A soft safety bumper at each end of a mobile robot needs a rigid back that can be unscrewed from the frame. Datum: the middle of the bumper's lower edge.

- Bumper: flat foam back, 740 mm wide and 60 mm high, corners R8, no fixings of its own. Crushed, it presses with up to 400 N, anywhere along its width.
- Frame: two upright 40 mm tubes with R3 corners, centred 300 mm to each side, and a cross tube between them from 10 to 50 mm high, all with their faces in one plane.
- Screws: four M6, at 291 and 309 mm to each side, 48 mm high. They come from inside the tubes and reach 6 mm past their faces. Nothing may press into the foam.
- The bumper's lead leaves at 60 mm to the right, seen from the foam's side, 30 mm high, through a bush that needs an 8 mm hole. The cross tube has a 13 mm hole in line with it.
- Wet floors and knocks.
- 100 a year.

The foam needs support over its whole back, so the carrier takes the bumper's outline: 740 × 60 mm with R8 corners. The bumper is bonded to it.

The screws reach 6 mm past the tubes. A 6 mm plate gives them thread over all of that and ends flush with their tips, so nothing touches the foam. S235 takes an M6 thread at that depth without inserts.

The tubes' flat faces back the plate out to 317 mm, and the last 53 mm at each end stand free. With all 400 N at the very tip, the bending is 21 N m over 360 mm³, or 59 MPa.

The plate is laser-cut and its four holes are tapped. An 8 mm hole takes the lead's bush. Only the edge of the back stays open to a hand once the bumper is on, so that edge is broken by 0.3 mm. Black powder coat covers it, with the threads masked.

The part in CadQuery (millimetres):

```python
"""Bumper carrier. y = 0 is the face on the frame; the bumper's back lies at y = -6."""

import cadquery as cq

SIDES = (1, -1)  # right, left
EDGE_BREAK = 0.3  # on the open cut edges of sheet pieces that are too large to tumble
BUMPER_W = 740
BUMPER_H = 60
BUMPER_EDGE_R = 8
CARRIER_T = 6
HANGER_X = 300
HANGER_HOLES = [(-9, 48), (9, 48)]
EDGE_LEAD_X = 60
EDGE_LEAD_HOLE = 8

carrier = (
    cq.Workplane("XZ")
    .center(0, BUMPER_H / 2)
    .rect(BUMPER_W, BUMPER_H)
    .extrude(CARRIER_T)
    .edges("|Y")
    .fillet(BUMPER_EDGE_R)
    .faces(">Y")
    .edges()
    .chamfer(EDGE_BREAK)
)
carrier = (
    carrier.copyWorkplane(cq.Workplane("XZ"))
    .pushPoints([(s * HANGER_X + x, z) for s in SIDES for x, z in HANGER_HOLES])
    .circle(6 / 2)
    .cutBlind(CARRIER_T)
)
carrier = (
    carrier.copyWorkplane(cq.Workplane("XZ"))
    .pushPoints([(EDGE_LEAD_X, BUMPER_H / 2)])
    .circle(EDGE_LEAD_HOLE / 2)
    .cutBlind(CARRIER_T)
)

result = carrier
```
